At each end of its stroke, an air cylinder's piston lands on a stop. The same piece serves both ends.

- It sits in a metal pocket 19 mm across and 1.5 mm deep, with an undercut 20 mm across and 0.8 mm high at the floor. It must stay there without glue.
- Its free face stands 1.5 mm out of the pocket.
- A 10 mm rod passes through the front one without touching.
- The piston meets it with a flat face 24 mm across in front and 17.4 mm behind.
- Each landing brings 0.7 J and up to 491 N of thrust. Metal must not meet metal.
- Air must get under the resting piston to start it again.
- Surroundings: lithium grease, -10 to 60 °C.
- 40,000 a year.

Snapping into an undercut and absorbing a blow both call for an elastomer, and 40,000 a year suits injection moulding in TPU.

The ring is 3 mm thick, half in the pocket and half proud. It is 18.9 mm outside, an easy fit in the pocket, and 12 mm inside, which clears the rod by 1 mm all round. A bead of 19.8 mm at the base is 0.4 mm per side larger than the pocket's mouth. Its sloped lower edge helps it in, and its square upper edge holds it. The mould parts at the top of that bead.

Four radial grooves, 1.2 mm wide and 0.4 mm deep, cross the free face and let air under the piston. In front, full thrust then presses on about 151 mm², or 3.3 MPa. I estimate that a 0.7 J landing uses about 0.8 mm of the 1.5 mm, which a landing test must confirm.

The part in CadQuery (millimetres):

```python
"""Bumper. Urethane ring. The bead at z = 0 snaps into a cover; the grooves let air under the piston."""

import cadquery as cq

POCKET_D = 19
BUMPER_T, BUMPER_ID, BUMPER_PLAY, BUMPER_BEAD_D, BUMPER_BEAD_T = 3, 12, 0.1, 19.8, 0.75
BUMPER_GROOVES, BUMPER_GROOVE_W, BUMPER_GROOVE_DEPTH = 4, 1.2, 0.4


def half_section(points):
    """The sketch of a round piece, from its (radius, z) corners."""
    return cq.Workplane("XZ").polyline(points).close()


r, bead_r, bore_r = (POCKET_D - BUMPER_PLAY) / 2, BUMPER_BEAD_D / 2, BUMPER_ID / 2
bumper = half_section(
    [(bore_r, 0), (r, 0), (bead_r, bead_r - r), (bead_r, BUMPER_BEAD_T), (r, BUMPER_BEAD_T), (r, BUMPER_T), (bore_r, BUMPER_T)]
).revolve(360, (0, 0, 0), (0, 1, 0))
grooves = (
    cq.Workplane("XY")
    .workplane(offset=BUMPER_T)
    .polarArray((r + bore_r) / 2, 0, 360, BUMPER_GROOVES)
    .rect(bore_r, BUMPER_GROOVE_W)
    .extrude(-BUMPER_GROOVE_DEPTH)
)

result = bumper.cut(grooves)
```
